- Holds one side of a small camera in the nose of a quadcopter, and lets the pilot set its tilt by hand.
- Datum: foot of a round aluminium standoff; x toward the tail, y outward, z up, mm.
- The standoff is 32 tall between two plates and 5.5 across at its ends, with a 4.6 waist between. It is the only thing to hold on to.
- The camera's flat side lies at y = -9. It pivots on an M2 screw at x = 12.5, z = 17. The screw, with its spring washer, presses inward with 20 N.
- The camera's body is 19 square, and its back is 5.5 behind the pivot.
- Tilt must end at level and at 40 degrees up, and stay where it is set.
- The camera weighs 6 g. Crashes and motor vibration reach it through this part.
- 10,000 a year.

The part must grip, flex and survive crashes, so it is TPU. At 10,000 a year it is injection moulded. The mould opens sideways, along the pivot hole, and one slide forms the upright bore.

The sleeve is bored 5.3 mm and stretches over the 5.5 mm standoff, so it sits without play or screws. It fills the full 32 mm between the plates and cannot creep up or down.

From it a 2.5 mm wall runs in to the camera's side and back past the pivot. The screw squeezes this wall against the camera, and friction holds the tilt.

A rib 1.5 mm proud stands behind the camera's back. Its upright face meets the back at level, and its sloped top meets it at 40 degrees, so one rib makes both stops.

The part in build123d (millimetres):

```python
"""Right cheek."""

import math
from build123d import *

BASE = (Align.CENTER, Align.CENTER, Align.MIN)
HEAD_H = 1.65  # the frame stands on the heads of its M3 button screws
PLATE_T = 2
DECK_T = 3
ARM_T = 5
SHORT_POST = 24
LONG_POST = ARM_T + DECK_T + SHORT_POST
ARM_Z = HEAD_H + PLATE_T
NOSE_POST = (-111.5, 18.5)
M2_HOLE = 2.2
CORNER_R = 1.3
LEAD_IN = 0.3  # at the foot of the bore, to start it over the standoff
SLEEVE_D, SLEEVE_BORE = 8.4, 5.3  # the sleeves stretch over the standoffs
WALL = 2.5
SHUT_OFF = 5
CHEEK_H, CHEEK_KNEE, CHEEK_END, CHEEK_R = 24, 7.5, 21, 5
STOP_T = 1.5  # the rib that ends the camera's tilt
CAMERA_W = 19
CAMERA_BACK = 5.5
CAMERA_AT = (-99, 0, ARM_Z + 17)
CAMERA_MOST = 40


def window(corners, radius=CORNER_R):
    face = Face(Wire.make_polygon(corners))
    face = face if face.normal_at().Z > 0 else Face(Wire.make_polygon(corners[::-1]))
    return face.fillet_2d(radius, face.vertices()) if radius else face


def turned(profile):
    """A face of (radius, z) corners, to be revolved about z."""
    return Face(Wire.make_polygon([(r, 0, z) for r, z in profile]))


def sleeve_bore(length):
    r = SLEEVE_BORE / 2
    return Solid.revolve(turned([(0, 0), (r + LEAD_IN, 0), (r, LEAD_IN), (r, length), (0, length)]), 360, Axis.Z)


CHEEK_FACE = CAMERA_W / 2 - NOSE_POST[1]
CHEEK_FRONT = [(-WALL / 2, -WALL / 2), (CHEEK_KNEE - 1, CHEEK_FACE)]
CHEEK_ROOT = [(SLEEVE_D / 2 + WALL * math.tan(math.radians(SHUT_OFF)), -WALL), (SLEEVE_D / 2, 0)]

pivot = (CAMERA_AT[0] - NOSE_POST[0], CAMERA_AT[2] - ARM_Z)
with BuildPart() as cheek:
    with BuildSketch() as plan:
        add(window([*CHEEK_FRONT, (CHEEK_END, CHEEK_FACE), (CHEEK_END, CHEEK_FACE + WALL), (CHEEK_KNEE, CHEEK_FACE + WALL), *CHEEK_ROOT], 0))
        fillet([v for v in plan.vertices() if abs(v.X - CHEEK_KNEE) < 2], 2)
    extrude(amount=CHEEK_H)
    fillet(cheek.edges().filter_by(Axis.Y).group_by(Axis.X)[-1].sort_by(Axis.Z)[-1], CHEEK_R)
    with BuildSketch(Plane.XZ.offset(-CHEEK_FACE)):
        back, most = pivot[0] + CAMERA_BACK, math.radians(CAMERA_MOST)
        crest = pivot[1] - CAMERA_BACK * math.tan(most / 2)
        add(window([(back, 0), (CHEEK_END, 0), (CHEEK_END, crest + (CHEEK_END - back) / math.tan(most)), (back, crest)], 0))
    extrude(amount=STOP_T)
    Cylinder(SLEEVE_D / 2, LONG_POST, align=BASE)
    add(sleeve_bore(LONG_POST), mode=Mode.SUBTRACT)
    with BuildSketch(Plane.XZ):
        with Locations(pivot):
            Circle(M2_HOLE / 2)
    extrude(amount=NOSE_POST[1], mode=Mode.SUBTRACT)

result = cheek.part
```
